Cover a robot's left drive wheel, stop its swing arm, and carry spring and drop switch. Datum: floor below the axle line's middle; x left, y forward, mm.

- Tyre: 66 × 16, centred at x 122, z 33 when raised.
- Arm, x 131 to 152: raised, its post (y −12.5 to −9.5) must stop at z 52 with about 6 N. Dropped 25°, its motor shroud (x 106 to 131) must stop at y 24.
- Spring, 0.7 wire: rear loop at x 139, y −33, z 62.5, pulling forward with 10 N.
- Switch: two 2 mm holes at x 103.5 ±3.25, y 17.5; underside at z 35.5.
- Chassis seats, z 15.6, for 2.9 screws from below: (120, −41), (144, −41), (108.2, 13).
- Roller tray's peg, x 92 to 99.5, y 16.4: stop its top at z 24.
- Deck underside: z 70.3. Shell: inner radius 161.

Keep hair and dust off the electronics. 50,000 a year.

One ABS moulding replaces hood, stops and brackets. All its rooms open downward, so a plain core forms them.

The hood's roof is at 67.5, 1.5 mm above the raised tyre. A lower box beside it covers the rear of the gear case, and its ceiling at 52 is the upper stop. The housing's front edge at y 24 meets the motor shroud as the lower stop. Above the shroud a fender runs on to y 35.8 and, with the arm raised, narrows the gap there to 2 mm. Hair and dust still get in: below z 55 the inner wall ends at y 24 to let the shroud swing, and the raised shroud begins only at y 33.7, so nearly 10 mm stands open beside the tyre. No fixed wall can close this, so the designers of the main board and the wheel motor are asked for a 0.05 mm coat of protective lacquer: on the main board, with its sockets masked, and on the encoder board on the motor's inner end, which lies only 10 mm from the opening. The switch's terminals get the same coat once their leads are soldered. All of it dries before fitting, since the solvent can crack ABS. The lacquer keeps hair and damp dust from bridging bare metal, but not out of the robot: hair can still wind round the encoder's turning magnet.

The spring's loop goes round a 4 mm peg on a 6 mm post, cored 2.4 mm and ribbed. Its 10 N acts 8.7 mm above the box: the post alone sees 87 / 20.7 = 4 MPa. The peg ends 0.5 mm under the deck, less than the wire's thickness, so the loop can't climb off.

A stand with two 1.9 mm pins locates the switch, and a notch under it stops the tray's peg. Three bosses take the screws.

CAD program (FreeCAD, mm):

```python
"""Left wheel housing. Origin as in the brief, but x points right here, so the finished part lies at negative x."""

import math
import FreeCAD as App
import Part
from FreeCAD import Vector

WALL = 2
DRAFT = 0.6
LARGE_BOSS = 6
LARGE_PILOT = 2.3
SIDES = (1, -1)  # right, left
SEAT = 15.6  # top of the screw cups on which the modules sit
DECK_UNDER = 70.3


def both(*points):
    """The points on the right side, and their mirror images on the left."""
    return [(side * x, *rest) for x, *rest in points for side in SIDES]


SWITCH_T = 5.8
SWITCH_PINS = both((3.25, 0))
DROP_SWITCH, DROP_SWITCH_Z = (103.5, 17.5), 35.5
WHEEL_R = 33
ARM_X = 131
HORN = (54, 29.5)
SPRING_X = 139
SPRING_POST_Y = -33
PEG_R = 2
HOUSING_X, HOUSING_REAR, HOUSING_FRONT, HOUSING_TOP, UP_STOP = (110.5, 133, 154.4), -38.6, 24, 69.3, 52
FENDER_Y = 35
FENDER_Z = 55
CHEEK_Z = 58.5
HOUSING_SCREWS = [(120, -41), (144, -41), (108.2, 13)]
TRAY_STOP_TOP = 24


def disc(r, at, z0, z1, lean=DRAFT):
    """A round prism, true at z0, drawn up to z1 with its side leaning in by the draft angle."""
    height = z1 - z0
    return Part.makeCone(r, r - height * math.tan(math.radians(lean)), height, Vector(*at, z0))


def discs(points, d, z0, z1):
    return [disc(d / 2, point, z0, z1) for point in points]


def rect(x0, x1, y0, y1, z0, z1):
    """A rectangular prism, true at z0, drawn up to z1 with its sides leaning in by the draft angle."""
    t = (z1 - z0) * math.tan(math.radians(DRAFT))
    # a wedge tapers along its y axis, which is then turned up to z
    wedge = Part.makeWedge(x0, z0, -y1, -y1 + t, x0 + t, x1, z1, -y0, -y0 - t, x1 - t)
    wedge.rotate(Vector(0, 0, 0), Vector(1, 0, 0), 90)
    return wedge


def pilots(points, d, mouth, floor):
    """Deep holes for thread-forming screws, drafted from their mouth."""
    return discs(points, d + 0.1, mouth, floor)


def wheel_hollows():
    """The rooms of tyre, gear case and motor under the housing, and of the tray's stop peg under the switch."""
    inner, middle, outer = HOUSING_X
    x, y = DROP_SWITCH
    switch_room = rect(x - 4.9, inner, y - 4.1, y + 2.1, SEAT, DROP_SWITCH_Z - WALL)
    # the wall around the screw boss thickens upwards
    boss = disc((LARGE_BOSS - 0.4) / 2, HOUSING_SCREWS[2], SEAT, DROP_SWITCH_Z - WALL, -DRAFT)
    return [
        rect(inner + 1.9, middle - 1.8, HOUSING_REAR + 1.9, FENDER_Y - 1.8, SEAT, HOUSING_TOP - 1.8),
        rect(middle - 5, middle + 5, -8.5, 60, SEAT, CHEEK_Z),
        rect(middle - 5, outer - 1.8, HOUSING_REAR + 1.9, 60, SEAT, UP_STOP),
        rect(inner - 2, middle, HOUSING_FRONT, 60, SEAT, FENDER_Z),
        switch_room.cut(boss),
        rect(x - 8, x - 3, y - 4.1, y + 2.1, SEAT, TRAY_STOP_TOP),
    ]


def make_right_wheel_housing():
    """Hood and fender over the tyre; it stops both ends of the arm's swing and carries spring and drop switch."""
    inner, middle, outer = HOUSING_X
    pins = [(DROP_SWITCH[0] + x, DROP_SWITCH[1]) for x, _ in SWITCH_PINS]
    spring_z = WHEEL_R + HORN[1]
    spring_post = (SPRING_X, SPRING_POST_Y)

    pads = [
        rect(inner, middle + 0.4, HOUSING_REAR, HOUSING_FRONT, SEAT, HOUSING_TOP),
        rect(inner, ARM_X - 0.5, 0, FENDER_Y + 0.8, SEAT, HOUSING_TOP),
        rect(middle - 3, outer, HOUSING_REAR, -8, SEAT, UP_STOP + 1.8),
    ]
    pads += discs(HOUSING_SCREWS[:2], LARGE_BOSS, SEAT, SEAT + 9)
    pads += discs(HOUSING_SCREWS[2:], LARGE_BOSS, SEAT, DROP_SWITCH_Z)
    pads.append(rect(DROP_SWITCH[0] - 6.5, inner + 1, DROP_SWITCH[1] - 5.7, DROP_SWITCH[1] + 3.7, SEAT, DROP_SWITCH_Z))
    # the switch's terminals are lacquered, and dry, before it goes on
    pads += [Part.makeCylinder(1.9 / 2, SWITCH_T - 1, Vector(*pin, DROP_SWITCH_Z)) for pin in pins]
    pads += [
        disc(PEG_R + 1, spring_post, UP_STOP + 1.8, spring_z - 1),
        rect(middle - 1, SPRING_X, SPRING_POST_Y - 1, SPRING_POST_Y + 1, UP_STOP + 1.8, spring_z - 1.5),
        rect(SPRING_X - 0.9, SPRING_X + 0.9, SPRING_POST_Y, SPRING_POST_Y + 16, UP_STOP + 1.8, spring_z - 5),
        disc(PEG_R, spring_post, spring_z - 1, DECK_UNDER - 0.5),  # the deck keeps the hook on
    ]
    housing = pads[0].multiFuse(pads[1:]).removeSplitter()

    pockets = wheel_hollows()
    pockets.append(disc(1.2, spring_post, UP_STOP, spring_z - 2.5))
    pockets += pilots(HOUSING_SCREWS[:2], LARGE_PILOT, SEAT, SEAT + 9)
    pockets += pilots(HOUSING_SCREWS[2:], LARGE_PILOT, SEAT, DROP_SWITCH_Z - WALL)
    for pocket in pockets:
        housing = housing.cut(pocket)
    return housing.removeSplitter()


part = make_right_wheel_housing()

result = part.mirror(Vector(0, 0, 0), Vector(1, 0, 0))
Part.show(result)
```
